A motor's nylon pinion crosses the axis of this gear at a right angle, and the gear must turn that drive onto a parallel-shaft train at a third of the speed. The pinion has 9 teeth, module 0.5, 20 degrees, shift +0.3, and its teeth lie from 5.75 to 10.25 mm from the gear's 1.5 mm steel pin.

Taking the pinion's axis as height zero, a fixed 4 mm boss ends at −4.35 and another gear starts at +3.5 on the same pin. A 30-tooth nylon gear of the same module, 11.25 mm from the pin, spans −1.2 to +1.2 and is driven at half this gear's speed. Below −1.35 a boss leaves a radius of 8.6 mm free. Stall torque is 5 mN m, top speed 3,200 rpm, in grease. Quantity: 10,000 a year.

Three to one makes 27 crown teeth, and the 30-tooth gear asks for 15 spur teeth. Both are moulded in one piece of acetal, which runs well on the two nylon mates and on the steel pin.

The crown teeth lie between radii of 6.3 and 7.7 mm, within the pinion's length. Their section changes with the radius, because a straight rack tooth would fit the pinion at one radius only. The disc below them is 1.25 mm thick and 7.8 mm in radius, inside the room given.

Depth of mesh matters most here. The pinion pushes the crown away, toward the boss, so the gap there is only 0.05 mm. At the other end it is 0.15.

The spur teeth reach 0.6 mm past their mate. A 4 mm hub goes on alone and is all that rubs on the next gear. The bore is 1.6 mm with a lead-in, and the gate lies outside the ring that runs on the boss.

The part in CadQuery (millimetres):

```python
"""Crown gear. The part's z = 0 is the disc's underside, 4.3 below the pinion's axis; CROWN_Z, CROWN_ROOT, FIRST_Z and SECOND_Z are heights from that axis."""

import math
import cadquery as cq

GEAR_PLAY = 0.1
MODULE, PRESSURE, BACKLASH = 0.5, 20, 0.09
PINION_TEETH = 9
CROWN_TEETH = 27
SMALL_TEETH = 15
PINION_SHIFT = 0.3
GEAR_PIN_D = 1.5
END_PLAY = 0.15
CROWN_Z, CROWN_ROOT, CROWN_RADII = -4.3, -3.05, (6.3, 6.75, 7.7)
FIRST_Z, FIRST_FACE = -1.2, 2.4
SECOND_Z = 3.5
THRUST_D = 4


def polar(radius, angle):
    return radius * math.cos(angle), radius * math.sin(angle)


def tooth_angle(teeth, shift, radius):
    """Half the angle that an involute tooth spans at this radius."""
    involute = lambda a: math.tan(a) - a
    pitch, pressure = MODULE * teeth / 2, math.radians(PRESSURE)
    thick = MODULE * (math.pi / 2 + 2 * shift * math.tan(pressure)) - BACKLASH / 2
    return thick / (2 * pitch) + involute(pressure) - involute(math.acos(min(pitch * math.cos(pressure) / radius, 1)))


def spur(teeth, shift=0.0, turn=0.0):
    """Spur gear with a tooth on +x, or `turn` pitches on from there."""
    pitch = MODULE * teeth / 2
    root, tip = pitch - MODULE * (1.25 - shift), pitch + MODULE * (1 + shift)
    start = max(pitch * math.cos(math.radians(PRESSURE)), root - 0.1)
    flank = [(r, tooth_angle(teeth, shift, r)) for r in (start, (start + tip) / 2, tip)]
    step, half = 2 * math.pi / teeth, flank[0][1]
    gear = cq.Workplane("XY").moveTo(*polar(root, turn * step - half))
    for i in range(teeth):
        middle = (i + turn) * step
        near = [polar(r, middle - a) for r, a in flank]
        far = [polar(r, middle + a) for r, a in flank]
        gear = (
            gear.lineTo(*near[0])
            .threePointArc(near[1], near[2])
            .lineTo(*far[2])
            .threePointArc(far[1], far[0])
            .lineTo(*polar(root, middle + half))
            .threePointArc(polar(root, middle + step / 2), polar(root, middle + step - half))
        )
    return gear.close()


def crown_tooth_section(radius):
    """The rack tooth that rolls on the pinion at this radius of the crown. Inside 6.75 it keeps the slope it has there, and is thinned to stay clear."""
    meshing = max(radius, MODULE * CROWN_TEETH / 2)
    rolling = meshing * PINION_TEETH / CROWN_TEETH
    slope = math.tan(math.acos(MODULE * PINION_TEETH / 2 * math.cos(math.radians(PRESSURE)) / rolling))
    half = math.pi * radius / CROWN_TEETH - rolling * tooth_angle(PINION_TEETH, PINION_SHIFT, rolling) - BACKLASH / 3 - 0.05 * (meshing - radius)
    foot, top = CROWN_ROOT - 0.1, -MODULE * (PINION_TEETH / 2 + PINION_SHIFT - 0.9)
    return [(side * (half - (z + rolling) * slope), z - CROWN_Z) for side, z in ((-1, foot), (1, foot), (1, top), (-1, top))]


def bore(diameter, length):
    """A running bore with a lead-in at its lower end."""
    r = diameter / 2
    return (
        cq.Workplane("XZ")
        .polyline([(0, 0), (r + 0.3, 0), (r, 0.3), (r, length), (0, length)])
        .close()
        .revolve(360, (0, 0), (0, 1))
    )


length = SECOND_Z - END_PLAY - CROWN_Z
sections = [
    cq.Wire.makePolygon([cq.Vector(radius, y, z) for y, z in crown_tooth_section(radius)], close=True)
    for radius in CROWN_RADII
]
tooth = cq.Workplane(obj=cq.Solid.makeLoft(sections, True))

gear = cq.Workplane("XY").circle(CROWN_RADII[-1] + 0.1).extrude(CROWN_ROOT - CROWN_Z)
for i in range(CROWN_TEETH):
    gear = gear.union(tooth.rotate((0, 0, 0), (0, 0, 1), (i + 0.5) * 360 / CROWN_TEETH))
gear = gear.union(spur(SMALL_TEETH).extrude(FIRST_Z + FIRST_FACE + 0.6 - CROWN_Z))
gear = gear.union(cq.Workplane("XY").circle(THRUST_D / 2).extrude(length))  # only this hub bears on the second gear
gear = gear.cut(bore(GEAR_PIN_D + GEAR_PLAY, length))

result = gear
```
